- A drone of about 26 kg stands on four of these, between its skids and its hub.
- Datum: stations along the leg from the skid's axis. It leans inward by 19 degrees.
- Skid clamp: grips an 18 mm round from station 11 up, with 4 mm pegs at 23.
- Cross ties clamp it at 120 and 320, in bores of 18.05 mm. At 320 an M4 bolt also passes through, across the aircraft, and ties the leg to the battery bay. A short inner sleeve, made to fit, is bonded in to back that hole.
- Hub socket: bore 18.15 mm, from station 403 to its end at 434, with an M3 cross bolt at 413.
- Level landing at 3 g: 195 N straight up at the skid, which may slide. If one skid touches first, double that.
- Wet grass, grit, salt. 800 a year.

All its neighbours grip an 18 mm round, so a plain tube does it: sawn to 423 mm, drilled in a jig and anodised. That leaves wall and alloy to choose.

If the skid slides, nothing holds the foot sideways, and the lean turns the landing into bending. The inner sleeve stiffens the leg round station 320, so the worst place is just below it, near 290. There the lever is 290 x sin 19° = 94 mm, and 195 N make 18.4 N m. With a wall of 0.8 mm the section modulus is 178 mm³, which gives 103 MPa. On one skid it is 207 MPa. 6061 yields at about 240 and would have little left for that case; 7075 yields near 500, so the thin wall can stay. The leg weighs about 51 g.

All three holes run across the aircraft: 4.1 mm for the pegs, 4.2 mm for the bay's bolt and 3.2 mm for the cross bolt. One jig setting drills them in line.

The model, in FreeCAD:

```python
"""Leg."""

import FreeCAD as App
import Part
from FreeCAD import Vector

LEG_D = 18
GEAR_WALL = 0.8
LEG_FROM, LEG_TOP, RUNGS, LEG_BOLT = 11, 434, (120, 320), 413
PEG_D = 4
PEG_Z = 23
OVERCUT = 1


def tube(d, wall, stations):
    base = Vector(0, 0, stations[0])
    length = stations[1] - stations[0]
    outer = Part.makeCylinder(d / 2, length, base)
    return outer.cut(Part.makeCylinder(d / 2 - wall, length, base))


LEG_HOLES = [(PEG_D + 0.1, PEG_Z), (4.2, RUNGS[1]), (3.2, LEG_BOLT)]

part = tube(LEG_D, GEAR_WALL, (LEG_FROM, LEG_TOP))
for d, s in LEG_HOLES:
    seat = Vector(0, LEG_D / 2 + OVERCUT, s)
    part = part.cut(Part.makeCylinder(d / 2, LEG_D + 2 * OVERCUT, seat, Vector(0, -1, 0)))

result = part
Part.show(result)
```
